Each driven wheel of an 86 kg robot moves up and down on two fixed upright posts. The carrier joins the wheel's axle to those posts.

Datum: the axle's centre line, in the posts' plane.
- Axle: 16 mm, with a flat 6.5 mm above its centre; a separate cap clamps it from below with two M6 screws, 30 mm apart.
- Posts: 12 mm, 104 mm apart, with bronze bushes 16 mm outside and 35 mm long.
- Springs 22 mm across press down round each post, from 65.5 mm above the axle.
- Rubber pads round the posts, with their tops 15.5 mm above the axle, end 15 mm of downward travel.
- A steel bar across the posts, 107.5 mm above the axle, ends 6 mm of upward travel.
- The tyre's inner face is 18 mm from the posts' plane, its middle 40.5 mm.
- Worst load: 850 N on one tyre.

Volume: 120 a year.

The load stands 40.5 mm beside the posts, so the carrier has to resist tilting as well as weight. I mill it from 6061 aluminium, 26 mm thick, which leaves 5 mm to the tyre.

- Two arms, 35 mm high, hold the bushes over their full length. Their undersides lie 30.5 mm above the axle and land on the pads after 15 mm; their tops seat the springs.
- A tapering nose rises between the springs to 101.5 mm and meets the bar after 6 mm. The stop thus acts on the middle, not on one arm.
- The underside bears on the axle's flat, which keeps the axle from turning. Two M6 threads, 14 mm deep, take the cap.

At those threads 32 mm of width is left: 850 N × 40.5 mm / (32 × 26² / 6) = 10 MPa, so stiffness and bush length set the size, not strength. The 16 mm bush seats are reamed in a jig, as both must be parallel to slide.

The model, in FreeCAD:

```python
"""Wheel carrier."""

import FreeCAD as App
import Part
from FreeCAD import Vector

CHASSIS_Z, CHASSIS_T = 90, 5
CHASSIS_TOP = CHASSIS_Z + CHASSIS_T
WHEEL_D = 165
AXLE_FLAT = 6.5
AXLE_Z = WHEEL_D / 2
CARRIER_T = 26
GUIDE_PITCH = 104
GUIDE_D = 12
GUIDE_L = 95
BUSH_L = 35
DROOP = 15
BUMP = 6
DROOP_PAD_T = 3


def prism(corners, start, end):
    """Extrudes an outline through corners (x, z, radius) from start to end along y."""
    points = [Vector(x, start, z) for x, z, radius in corners]
    face = Part.Face(Part.makePolygon(points + points[:1]))
    solid = face.extrude(Vector(0, end - start, 0))
    for x, z, radius in corners:
        if radius:
            middle = Vector(x, (start + end) / 2, z)
            edges = [e for e in solid.Edges if e.CenterOfMass.distanceToPoint(middle) < 0.01]
            solid = solid.makeFillet(radius, edges)
    return solid


def rods(points, diameter, start, end):
    return [Part.makeCylinder(diameter / 2, end - start, Vector(x, y, start)) for x, y in points]


GUIDES = [(-GUIDE_PITCH / 2, 0), (GUIDE_PITCH / 2, 0)]
AXLE_SCREWS = [(-15, 0), (15, 0)]
CARRIER_Z = CHASSIS_TOP + DROOP_PAD_T + DROOP - AXLE_Z  # underside of the carrier's arms, from the axle

arm, top, stop = GUIDE_PITCH / 2 + 15, CARRIER_Z + BUSH_L, CHASSIS_TOP + GUIDE_L - BUMP - AXLE_Z
half = [(22, AXLE_FLAT, 0), (22, CARRIER_Z, 5.5), (arm, CARRIER_Z, 3), (arm, top, 3), (26, top, 8), (12, stop, 3)]
part = prism(half + [(-x, z, r) for x, z, r in half[::-1]], -CARRIER_T / 2, CARRIER_T / 2)
part = part.cut(rods(GUIDES, GUIDE_D + 4, 0, stop))
part = part.cut(rods(AXLE_SCREWS, 6, AXLE_FLAT, AXLE_FLAT + 14))

result = part
Part.show(result)
```
